Closes the rear of a servo motor and carries its drive board. z = 0 is the housing's rear face, positive outward; x, y from the shaft.

- Housing: 107 mm square, recessed along its corners, where M6 flange screws with 10 mm heads go in from the rear at (±41.7, ±41.7); 87 mm bore; M5 threads at (48, −29) and its quarter turns; a 3 mm pin at (15, 50.5).
- Bearing 15 × 32 × 9: −9 to 0, with a spring needing 1.6 mm behind it.
- Brake: 71 mm across, 38 mm bore, −19 to 0; three M4 threads on a 61 mm circle.
- Magnet holder: 12 mm across, turning, up to 6.75.
- Board: 90 mm disc, underside at 9.25, parts hanging below; M3 screws at radius 39.5, 45°. Hot transistors along y = 14 are cooled through a 1 mm soft pad.
- Leads pass near y = ±38, with a round-ended plug 16 × 5.1.
- Cap: 93 mm bore, sealed; M4 screws pass into the housing at radius 53, 31.5° and quarter turns.
- 500 a year; IP54.

Both faces are busy, so the plate is milled from a 6061 block, and bearing seat, brake pilot and spigot come from one set-up. The plate proper is 4.5 mm thick.

Inward, an 86.97 mm spigot centres it in the housing. A 37.97 mm boss holds the bearing inside and centres the brake outside, which saves length. The spring's room leaves 2.9 mm of floor. The pin hole is 3.1 mm, since the pin only sets the angle and must not fight the spigot.

Outward, a 4 mm collar centres the cap and carries its O-ring. Inside it, the space is milled away for the board's hanging parts. Four seats and one 54 × 7 mm rib remain. The rib stops 0.75 mm under the board, so the soft pad is squeezed by a quarter and carries heat into the plate.

Two 18 × 6 mm slots let the plugs through. The brake's screws are countersunk to stay clear of the board.

CAD program (build123d, mm):

```python
"""Rear plate. Z points outward, but the housing's rear face lies at HOUSING_Z = 67.5, not at 0."""

import math
from build123d import *

LEAD_IN = 0.5  # chamfer on pilots and seats
PILOT_PLAY = 0.03  # comes off each spigot, H7/g6
CLEARANCE = {2: 2.4, 3: 3.4, 4: 4.5, 5: 5.5, 6: 6.6, 8: 9}
SINK = 2.24  # head of an ISO 10642 screw over its thread
GROOVE_W = 2.1
GROOVE_H = 1.15
FRAME = 107
HOUSING_Z = 67.5
REAR_Z = 72
LUG_SIDE, BARREL, LUG_R, VALLEY_R = 35, 40, 5.5, 1.5  # the recess along each corner
TIE_SCREW = 5
TIE_OUT = 48
TIE_SIDE = 29
REAR_CLOCK_D = 3
REAR_CLOCK_AT = (15, 50.5)
REAR_CLOCK_PLAY = 0.1  # in the rear plate, so that the pin sets only the angle
HOUSING_BORE = 87
SPIGOT_L = 2
SPIGOT_WALL = 2
FACE_SEAL_D = 97
REAR_OD = 32
REAR_W = 9
REAR_BEARING_Z = 58.5
WAVE_H = 1.6
REAR_BOSS_D = 38
REAR_BOSS_Z = 58
REAR_EYE = 19
BRAKE_SCREW = 4
BRAKE_PCD = 61
BOSS_R = 53
BOSS_ANGLE = 31.5
CAP_SCREW = 4
CAP_BORE = 93
COLLAR_L = 4
COLLAR_WALL = 3
COLLAR_PLAY = 0.1
COLLAR_Z = REAR_Z + COLLAR_L
RIB_L = 54
RIB_W = 7
ISLAND_R = 2
SEAT_D = 7
SEAT_R = 39.5
SEAT_BLEND = 3.2
BOARD_SCREW = 3
BOARD_TAP = 7
FET_Y = 14
PAD_T, PAD_SQUEEZE = 1, 0.25  # one pad lies between transistors and cap, one between board and rear plate
BOARD_Z = COLLAR_Z + PAD_T - PAD_SQUEEZE
LEAD_R = 38
LEAD_SLOT_W = 6
LEAD_SLOT_L = 18


def polar(radius, count, start=0):
    turns = [math.radians(start + 360 * k / count) for k in range(count)]
    return [(radius * math.cos(a), radius * math.sin(a)) for a in turns]


TIE_SCREWS = [(TIE_OUT, -TIE_SIDE), (TIE_SIDE, TIE_OUT), (-TIE_OUT, TIE_SIDE), (-TIE_SIDE, -TIE_OUT)]
CAP_SCREWS = polar(BOSS_R, 4, BOSS_ANGLE)
BRAKE_SCREWS = polar(BRAKE_PCD / 2, 3, 60)
BOARD_SCREWS = polar(SEAT_R, 4, 45)
CENTRE = [(0, 0)]


def outline(outside, inside=None):
    """The corners (diameter, station) round a turned section, with its chamfers worked in; without inside it is solid."""
    corners = [*outside, *(inside or [(0, outside[0][1]), (0, outside[-1][1])])[::-1]]
    points = []
    for before, (d, z, *size), after in zip(corners[-1:] + corners, corners, corners[1:] + corners[:1]):
        for other in (before, after) if size else ():
            part = size[0] / math.hypot((other[0] - d) / 2, other[1] - z)
            points.append((d + (other[0] - d) * part, z + (other[1] - z) * part))
        if not size:
            points.append((d, z))
    return points


def section(outside, inside=None):
    with BuildSketch(Plane.XZ) as half:
        with BuildLine():
            Polyline(*[(d / 2, z) for d, z in outline(outside, inside)], close=True)
        make_face()
    return half.sketch


def rounds(places, d, z0, z1, mode=Mode.ADD):
    with Locations(*[(x, y, (z0 + z1) / 2) for x, y in places]):
        Cylinder(d / 2, abs(z1 - z0), mode=mode)


def holes(places, d, z0, z1):
    rounds(places, d, z0, z1, Mode.SUBTRACT)


def countersinks(places, d, z, way):
    """For ISO 10642 screws whose heads lie flush in the face at z; way is the side that the face looks to."""
    depth = (SINK - 1) * d / 2
    with Locations(*[Location((x, y, z - way * depth / 2), (90 - 90 * way, 0, 0)) for x, y in places]):
        Cone(d / 2, SINK * d / 2, depth, mode=Mode.SUBTRACT)


def rims(part, *circles):
    """The round edges about the axle, each given as (diameter, station)."""
    return [e for e in part.edges().filter_by(GeomType.CIRCLE) if any(abs(2 * e.radius - d) < 0.005 and (e.arc_center - Vector(0, 0, z)).length < 0.005 for d, z in circles)]


def ring_section(inner, outer, z0, z1):
    return section([(outer, z0), (outer, z1)], [(inner, z0), (inner, z1)])


def motor_outline():
    """The motor's square, with a recess along each corner for the flange screws."""
    with BuildSketch() as square:
        Rectangle(FRAME, FRAME)
        with PolarLocations(0, 4):
            Polygon((LUG_SIDE, FRAME), (LUG_SIDE, BARREL), (BARREL, LUG_SIDE), (FRAME, LUG_SIDE), (FRAME, FRAME), align=None, mode=Mode.SUBTRACT)
        fillet([v for v in square.vertices() if max(abs(v.X), abs(v.Y)) < BARREL + 1], VALLEY_R)
        fillet([v for v in square.vertices() if max(abs(v.X), abs(v.Y)) > FRAME / 2 - 1], LUG_R)
    return square.sketch


def patch(width, length, corner, y):
    with BuildSketch() as shape:
        with Locations((0, y)):
            RectangleRounded(width, length, corner)
    return shape.sketch


def lifted(sketch, z):
    return sketch.moved(Location((0, 0, z)))


def lead_slots():
    with BuildSketch() as slots:
        with PolarLocations(LEAD_R, 2, 90):
            SlotOverall(LEAD_SLOT_L, LEAD_SLOT_W, rotation=90)
    return slots.sketch


def rib_outline():
    """The strip along the transistors where cap and rear plate take their heat."""
    return patch(RIB_L, RIB_W, ISLAND_R, FET_Y)


def board_well():
    """The room under the board: inside the collar, round the board's four seats and the rib."""
    radius = CAP_BORE / 2 - COLLAR_WALL
    with BuildSketch() as well:
        Circle(radius)
        with PolarLocations(SEAT_R + SEAT_D / 2, 4, 45):
            SlotCenterToCenter(SEAT_D, SEAT_D, mode=Mode.SUBTRACT)
        fillet([v for v in well.vertices() if abs(math.hypot(v.X, v.Y) - radius) < 0.01 and abs(v.Y) > 1], SEAT_BLEND)
        add(rib_outline(), mode=Mode.SUBTRACT)
    return well.sketch


spigot, boss, collar = HOUSING_BORE - PILOT_PLAY, REAR_BOSS_D - PILOT_PLAY, CAP_BORE - COLLAR_PLAY
groove = REAR_Z + COLLAR_L / 2 - GROOVE_W / 2
with BuildPart() as plate:
    extrude(lifted(motor_outline(), HOUSING_Z), REAR_Z - HOUSING_Z)
    revolve(ring_section(HOUSING_BORE - 2 * SPIGOT_WALL, spigot, HOUSING_Z - SPIGOT_L, HOUSING_Z), Axis.Z)
    rounds(CENTRE, collar, REAR_Z, COLLAR_Z)
    extrude(lifted(board_well(), REAR_Z), COLLAR_L, mode=Mode.SUBTRACT)
    rounds(BOARD_SCREWS, SEAT_D, COLLAR_Z, BOARD_Z)
    rounds(CENTRE, boss, REAR_BOSS_Z, HOUSING_Z)
    holes(CENTRE, REAR_OD, REAR_BOSS_Z, REAR_BEARING_Z + REAR_W + WAVE_H)
    holes(CENTRE, REAR_EYE, REAR_BOSS_Z, REAR_Z)
    chamfer(rims(plate, (spigot, HOUSING_Z - SPIGOT_L), (boss, REAR_BOSS_Z), (REAR_OD, REAR_BOSS_Z), (collar, COLLAR_Z)), LEAD_IN)
    revolve(ring_section(CAP_BORE - 2 * GROOVE_H, CAP_BORE, groove, groove + GROOVE_W), Axis.Z, mode=Mode.SUBTRACT)
    revolve(ring_section(FACE_SEAL_D - GROOVE_W, FACE_SEAL_D + GROOVE_W, HOUSING_Z, HOUSING_Z + GROOVE_H), Axis.Z, mode=Mode.SUBTRACT)
    extrude(lifted(lead_slots(), HOUSING_Z), REAR_Z - HOUSING_Z, mode=Mode.SUBTRACT)
    holes(TIE_SCREWS, CLEARANCE[TIE_SCREW], HOUSING_Z, REAR_Z)
    holes(CAP_SCREWS + BRAKE_SCREWS, CLEARANCE[CAP_SCREW], HOUSING_Z, REAR_Z)
    countersinks(BRAKE_SCREWS, BRAKE_SCREW, REAR_Z, 1)
    holes(BOARD_SCREWS, BOARD_SCREW, BOARD_Z - BOARD_TAP, BOARD_Z)
    holes([REAR_CLOCK_AT], REAR_CLOCK_D + REAR_CLOCK_PLAY, HOUSING_Z, REAR_Z)

result = plate.part
```
